Design the holder for a proximity sensor that tells a simulator's safety relay whether the rear hatch is latched; four are built a year. The sensor is an M12 × 1 barrel, 45 mm long, with a range of 4 mm. It looks at the end of a steel latch cam, which when shut lies 112 mm from the latch's spindle, its middle 33.5 mm behind the hatch's outer face. The gap should be 2 mm. The holder stands on the inner face of an aluminium hatch frame, 6 mm behind that same outer face. The frame is 2 mm thick, lies on the aluminium rear wall and ends 119 mm from the spindle. A keeper for the cam ends 113 mm from the spindle. Apart from knocks during service there is no load, but the gap must not drift as the cabin shakes.

The sensor's face belongs 114 mm from the spindle, and the keeper already fills the space up to 113 mm. So the holder must be a thin wall just beyond, square to the cam: a 5 mm plate from 115 to 120 mm, with the sensor's face standing 1 mm proud of it. With metal so close around its face, the sensor must be a type for flush mounting: many M12 sensors with 4 mm range are not, and could take the plate for the cam and report an open hatch as latched.

I cut it by laser from 5052, which can be welded to the aluminium frame. A weld leaves nothing to work loose, and the adjustment lies in the sensor's own thread. The hole is tapped M12 × 1, which gives five turns of thread in 5 mm, and a lock nut behind holds the setting. One turn moves the face by 1 mm.

The plate is 40 mm wide and 42 mm high. That leaves 14 mm of metal on each side of the thread and 8.5 mm above it, and a 40 mm foot for the weld. The keeper leaves only 2 mm in front of the foot, too little for a torch, and behind, the plate overhangs the frame by 1 mm. So the weld runs along the back, where it joins the plate to the frame's edge and the rear wall, and round both ends. The two free corners are rounded to 8 mm, as people reach past them into the equipment bay.

CAD program (OpenSCAD, mm):

```openscad
// Sensor bracket.
//
// y = 0 is the hatch's outer face, and -y points into the cabin.
// z = 0 is the plate's back, 120 mm from the latch's spindle, and +z points to the spindle.

$fn = 96;
eps = 0.01;

SKIN = 2;
RIB_T = 5;
SEAL_GAP = 2;
CAM_Z = 31;
CAM_T = 5;
HOOK_DEPTH = 48;
CAM_MID = CAM_Z + CAM_T / 2;
FRAME_DEPTH = SEAL_GAP + 2 * SKIN;
WIDTH = 40;
CORNER_R = 8;
HOLE_D = 12;

module outline() {
    hull() {
        for (side = [-1, 1])
            translate([side * (WIDTH / 2 - CORNER_R), -HOOK_DEPTH + CORNER_R])
                circle(CORNER_R);
        translate([-WIDTH / 2, -HOOK_DEPTH + CORNER_R])
            square([WIDTH, HOOK_DEPTH - CORNER_R - FRAME_DEPTH]);
    }
}

module bracket() {
    difference() {
        linear_extrude(RIB_T) outline();
        translate([0, -CAM_MID, -eps])
            cylinder(d = HOLE_D, h = RIB_T + 2 * eps);
    }
}

bracket();
```
